Shaft for the drone's outrunner motors, 400 a year. Heights are from the underside of the lower bearing.

Two 12 x 28 x 8 ball bearings sit at 0 to 8 and 21 to 29, with a spacer between their inner rings. The upper one's outer ring is held from above by the housing. The rotor bell has a 16 mm bore from 34.5 to 41 and a flat top. The propeller hub is screwed straight to the bell, so torque doesn't pass through your part. The hub has a 20 mm recess in its underside, 2.8 mm deep, and must run true with the bearings.

The propeller pulls up with as much as 147 N at 4,100 rpm. If a press fit lets go, the rotor must still not fly off. It works in spray.

No torque passes here, so the shaft only has to hold things true and keep the rotor down. I turn it from 420 stainless, which resists the spray and can be hardened, then grind both seats.

The 12.01 mm journal is a light press in the bearings. A 15 mm shoulder at 29 mm rests on the upper inner ring. Above it the 16.04 mm seat presses into the bell. The top ends in a 19.95 mm head, 2.5 thick, which does two jobs: the bell pulls up against its underside, so thrust never relies on that press fit, and its rim centres the hub in the 20 mm recess.

Just under the lower bearing is an 11.5 mm groove for a standard circlip. Should the journal slip, the ring stops the shaft against the bearings after 0.3 mm. Even at that groove 147 N is only 1.4 MPa.

The part in OpenSCAD (millimetres):

```openscad
// Motor shaft. Its head holds the bell down against the thrust and centres the propeller hub. The underside of the lower bearing is at z = 5, so z is 5 more than the brief's heights

$fn = 96;

bearing_bore = 12;
bearing_d = 28;
bearing_w = 8;
bearing_z = [5, 26];
journal_d = bearing_bore + 0.01;
bell_top = 46;
shaft_seat_d = 16;
shaft_head_d = 20;
shaft_head_t = 2.5;
shaft_end = 1;

bearing_top = bearing_z[1] + bearing_w;
shaft_groove = [11.5, bearing_z[0] - 1.3, bearing_z[0] - 0.2];  // DIN 471 12 x 1
shaft_outside = [
    [bearing_bore - 0.8, shaft_end],
    [journal_d, shaft_end + 0.4],
    [journal_d, bearing_top],
    [shaft_seat_d - 1, bearing_top],
    [shaft_seat_d + 0.04, bearing_top + 1],
    [shaft_seat_d + 0.04, bell_top],
    [shaft_head_d - 0.05, bell_top],
    [shaft_head_d - 0.05, bell_top + shaft_head_t - 0.5],
    [shaft_head_d - 1.05, bell_top + shaft_head_t]
];

// Revolves a profile of [diameter, z] about the z axis.
module turned(outside) {
    rotate_extrude()
        polygon([
            [0, outside[0][1]],
            for (p = outside) [p[0] / 2, p[1]],
            [0, outside[len(outside) - 1][1]]
        ]);
}

module tube(d, inside, length) {
    linear_extrude(length)
        difference() {
            circle(d = d);
            circle(d = inside);
        }
}

difference() {
    turned(shaft_outside);
    translate([0, 0, shaft_groove[1]])
        tube(bearing_d, shaft_groove[0], shaft_groove[2] - shaft_groove[1]);
}
```
